- Two identical plates, one above and one below, stiffen the T-joint between a hand cart's tongue and its steered front axle.
- Datum: the vertical steering axis, a 15.875 mm stud that passes through both plates.
- The axle's top bar is a 20 mm square tube centred on the axis. It runs sideways and is straight for 83 mm each way.
- The tongue is a box tube 40 mm wide and 20 mm deep. It butts against the bar's front face, 10 mm ahead of the axis.
- A thrust washer 30 mm across bears on the upper plate; a 24 mm washer sits under the lower one.
- Loads: 56 N·m about the axis between tongue and bar, and 590 N down through the thrust washer, carried by wheels 188 mm each side of the axis. Margin 1.5.
- Outdoors; 60,000 a year.

A butt joint alone would put the tongue's 56 N·m into 40 mm of thin tube wall. The plates spread it along the bar, 62 mm to each side, and reach 50 mm forward over the tongue.

Each is stamped from 1.9 mm S235 and welded on. At the joint a plate is about 119 mm wide, so this moment puts only about 6 MPa into the pair. The wheels also bend the bar by 295 N × 188 mm = 55 N·m, just where the stud cuts through its walls; the plates bridge that place.

The outline leaves room for fillet welds: the wing ends are 14 mm wide on the 20 mm bar, and the front edge is 30 mm wide on the 40 mm tongue. The rear edge lies 18 mm behind the axis, so the 30 mm washer rests on the plate all round.

The 16.5 mm hole keeps 0.6 mm of play on the stud, enough for a paint coat.

CAD program (CadQuery, mm):

```python
"""Gusset."""

import cadquery as cq

GUSSET_T, PIVOT_HOLE = 1.9, 16.5
GUSSET = [(18, -20), (7, -62), (-7, -62), (-60, -15), (-60, 15), (-7, 62), (7, 62), (18, 20)]

result = (
    cq.Workplane("XY")
    .polyline(GUSSET)
    .close()
    .extrude(GUSSET_T)
    .edges("|Z and (not >X)")
    .fillet(4)
    .edges("|Z and >X")
    .fillet(6)
    .faces(">Z")
    .workplane(origin=(0, 0, 0))
    .hole(PIVOT_HOLE)
)
```
